This link joins a snap mechanism to a moulded contact carrier and moves it 30 mm along X, plus 5 mm of overrun at either end. Sizes are at mid-stroke, from the main shaft's axis; Z from the carrier's back face, forward positive.

- **Carrier:** two moulded pegs, 7.8 mm thick and 3.8 long, at X −150 and −128, Y 10. An M3 screw comes through from the front at X −139, Y 10.
- **Deck wall:** its outer face is at X −56.5, with a window Y 10 ± 8.2 at its narrowest.
- **Main shaft:** 16 mm, crosses the part's path and may guide it.
- **Sector:** module 3, 20° teeth, centre at X 44, Y −48.5, pitch radius 33, between Z −4 and 0.
- **Depth:** a crank turns behind Z −5 and its spring swings behind Z −4.5, a fork turns before Z 0.5. Inside the deck, a rail lies behind the part at Z −4.3.

The sector pushes with up to 500 N, and the teeth meet at every snap. Greased, indoors. We build 6,000 a year.

A flat plate does all of this: C45, 4 mm thick, laser cut. It fits between the rail or the crank's spring and the fork, and matches the sector's width.

Two 8 mm holes take the thrust on the pegs. The M3 thread between them only holds the plate on.

A slot of 56 × 16.2 mm rides on the main shaft. Its length gives 20 mm each way: half the stroke and the overrun. It also keeps the rack in mesh, against 500 × tan 20° = 182 N that pushes the teeth apart.

Inside the deck the plate is 16 mm high, to pass the window. It deepens only from X −36.5, so at full overrun the step just reaches the wall's outer face.

The rack has four gaps at 9.42 mm pitch. A gear cutter forms them after the laser, and the flanks are induction hardened against wear.

The part in build123d (millimetres):

```python
"""Slider. Drawn at mid-stroke. Its slot rides on the main shaft and keeps the rack in mesh.
The main shaft's axis is at X 301.5, Y -10 here; Z = 0 is the plate's back, 4 behind the carrier's back face."""

from math import pi, radians, sin, tan
from build123d import *

PLAY = 0.2  # in all, on the slot's height and on each tooth gap's width
LEVER = 4  # the plate's thickness
PITCH = 65
POLES = [k * PITCH for k in range(4)]
PARTITIONS = [x + PITCH / 2 for x in POLES[:-1]]
DECK_RIGHT = 245
STROKE = 30
SLIDER_PEG, SLIDER_PEGS, SLIDER_SCREW = 8, [(PARTITIONS[-1] + s * 11, 0) for s in (1, -1)], (PARTITIONS[-1], 0)
OVERTRAVEL = 5
SHAFT_X, SHAFT_Y = 301.5, -10
SHAFT = 16
SLIDER_HALF = 8
SLIDER_RIM = 8
SLIDER_TAIL = 10
RACK_END = 19.5
RACK_BACK = 14
PIVOT = (44, -48.5)
RACK_MODULE, SECTOR_TEETH, RACK_TEETH = 3, 22, 4  # the sector keeps 4 teeth of 22
SECTOR_RADIUS = RACK_MODULE * SECTOR_TEETH / 2
RACK = (SHAFT_X + PIVOT[0], SHAFT_Y + PIVOT[1] + SECTOR_RADIUS)  # the middle of its pitch line, on the slider


def outline(corners, plane=Plane.XY):
    """A sketch through corners (x, y), or (x, y, radius) where they are rounded."""
    if sum(a[0] * b[1] - b[0] * a[1] for a, b in zip(corners, corners[1:] + corners[:1])) < 0:
        corners = corners[::-1]
    turns = []
    for before, corner, after in zip(corners[-1:] + corners, corners, corners[1:] + corners[:1]):
        point, radius = Vector(corner[:2]), sum(corner[2:])
        back, on = (Vector(before[:2]) - point).normalized(), (Vector(after[:2]) - point).normalized()
        half = radians(back.get_angle(on)) / 2
        crown = point + (back + on).normalized() * (radius / sin(half) - radius) if radius else point
        turns.append([point + back * radius / tan(half), crown, point + on * radius / tan(half)] if radius else [point])
    edges = []
    for turn, following in zip(turns, turns[1:] + turns[:1]):
        if len(turn) > 1:
            edges.append(Edge.make_three_point_arc(*turn))
        if (following[0] - turn[-1]).length > 1e-6:
            edges.append(Edge.make_line(turn[-1], following[0]))
    with BuildSketch(plane) as sketch:
        add(Face(Wire(edges)))
    return sketch.sketch


def oblong(x0, x1, y0, y1, radius=0):
    return [(x0, y0, radius), (x1, y0, radius), (x1, y1, radius), (x0, y1, radius)]


def centred(width, height, radius=0, at=(0, 0)):
    return oblong(at[0] - width / 2, at[0] + width / 2, at[1] - height / 2, at[1] + height / 2, radius)


def flipped(corners, sx=1, sy=-1):
    return [(sx * c[0], sy * c[1], *c[2:]) for c in reversed(corners)]


def prism(corners, start, end, plane=Plane.XY, mode=Mode.ADD):
    extrude(outline(corners, plane.offset(start)), amount=end - start, dir=plane.z_dir, mode=mode)


def cut(corners, start, end, plane=Plane.XY):
    prism(corners, start, end, plane, Mode.SUBTRACT)


def boss(diameter, start, end, spots=((0, 0),), plane=Plane.XY, draft=0, mode=Mode.ADD):
    """Round bodies along the plane's normal, which narrow from start to end by the draft."""
    length = abs(end - start)
    places = [plane.location * Pos(x, y, (start + end) / 2) * Rot(180 * (end < start), 0, 0) for x, y in spots]
    with Locations(*places):
        if draft:
            Cone(diameter / 2, diameter / 2 - length * tan(radians(draft)), length, mode=mode)
        else:
            Cylinder(diameter / 2, length, mode=mode)


def bore(diameter, start, end, spots=((0, 0),), plane=Plane.XY, draft=0):
    boss(diameter, start, end, spots, plane, draft, Mode.SUBTRACT)


def slider_blank():
    (rack, line), reach = RACK, STROKE / 2 + OVERTRAVEL
    tail, shoulder, start, end = SLIDER_PEGS[1][0] - SLIDER_TAIL, DECK_RIGHT + reach, rack - RACK_END, rack + RACK_END
    bottom, tips = SHAFT_Y - SHAFT / 2 - SLIDER_RIM, line - RACK_MODULE
    prism([(tail, -SLIDER_HALF, 3), (shoulder, -SLIDER_HALF, 0.4), (shoulder, bottom, 3), (start - 2 * RACK_MODULE, bottom, 3), (start, tips), (end, tips, 1),
           (end, line + RACK_BACK, 3), (rack, SLIDER_HALF, 3), (tail, SLIDER_HALF, 3)], 0, LEVER)
    cut(centred(SHAFT + 2 * reach, SHAFT + PLAY, SHAFT / 2, (SHAFT_X, SHAFT_Y)), 0, LEVER)
    bore(SLIDER_PEG, 0, LEVER, SLIDER_PEGS)
    bore(3, 0, LEVER, [SLIDER_SCREW])


step = pi * RACK_MODULE
flank = [(step / 4 + PLAY / 2 - y * tan(radians(20)), y, radius) for y, radius in ((-RACK_MODULE, 0), (1.25 * RACK_MODULE, 0.6))]
gap = extrude(outline(flank + flipped(flank, -1, 1)), amount=LEVER, dir=(0, 0, 1))
with BuildPart() as part:
    slider_blank()
    with Locations(RACK), GridLocations(step, 0, RACK_TEETH, 1):
        add(gap, mode=Mode.SUBTRACT)

result = part.part
```
